The winch on our slope mower has a hinged hoop that guides the rope. When no rope is pulling, the hoop should rest leaning 20° back from upright, and it needs something to lean on.

The hoop's leg is a round 25 mm tube from 50 mm above its pivot upward. It swings parallel to the winch's steel side plate, with 2.5 mm between the plate's outer face and the near side of the tube. The stop belongs on that face, about 51 mm up the leg. Nothing else is near, but it shouldn't stick out past the tube.

Hoop and hook weigh about 1.8 kg; a rough ride pushes them against the stop with up to 200 N. Under load the rope pulls the hoop away from it. Weather and mud as usual. 150 a year.

A plain round pin standing out from the side plate is enough. The tube's centre line is 2.5 + 12.5 = 15 mm from the plate. At 18 mm long, the pin passes that line by 3 mm, so the tube meets it at its full diameter and cannot ride over the end. It still stops 9.5 mm inside the tube's outer side.

The diameter is 14 mm. With 200 N acting 15 mm out, the bending stress is 3,000 / 269 = 11 MPa, so stiffness and a decent weld matter more than strength. A round stop also needs no turning into position.

It is turned from S235 bar and cut off, with 0.5 mm chamfers at both ends. The chamfer at the foot helps the weld to the plate, and the one outside protects hands and paint. It is powder coated together with the plate.

CAD program (build123d, mm):

```python
"""Hoop stop. The parked hoop leans on it; a rope under load pulls the hoop forward, off it"""

from build123d import *

EDGE = 0.5  # lead-in chamfers
HOOP_STOP_D = 14


def flat(v):
    return v.X, v.Y


def outline(*points):
    """A polygon; a third number rounds that corner."""
    with BuildSketch() as sketch:
        with BuildLine():
            Polyline(*[p[:2] for p in points], close=True)
        make_face()
        for p in points:
            if len(p) > 2:
                fillet(sketch.vertices().sort_by_distance((*p[:2], 0))[0], p[2])
    return sketch.sketch


def spun(sketch, on=Plane.XY, at=(0, 0), mode=Mode.ADD):
    """Revolves a half section (r, z) about the plane's normal."""
    origin = on.from_local_coords(at)
    revolve(Plane(origin, x_dir=on.x_dir, z_dir=-on.y_dir) * sketch, Axis(origin, on.z_dir), mode=mode)


def stepped(z0, outside, inside=(), edge=EDGE):
    """The half section of a turned piece from z0 up: (diameter, where it ends) outside and inside; corners that stand out are chamfered."""
    stairs = lambda steps: [p for (d, z), below in zip(steps, [z0, *[s[1] for s in steps]]) for p in ((d / 2, below), (d / 2, z))]
    ring = [Vector(p) for p in stairs(outside) + (stairs(inside)[::-1] if inside else [(0, outside[-1][1]), (0, z0)])]
    points = []
    for a, b, c in zip(ring[-1:] + ring, ring, ring[1:] + ring):
        proud = edge and b.X > 0 and (b - a).cross(c - b).Z > 0 and min((b - a).length, (c - b).length) > 2.2 * edge
        points += [b + (a - b).normalized() * edge, b + (c - b).normalized() * edge] if proud else [b]
    return outline(*map(flat, points))


with BuildPart() as part:
    spun(stepped(0, [(HOOP_STOP_D, 18)]))

result = part.part
```
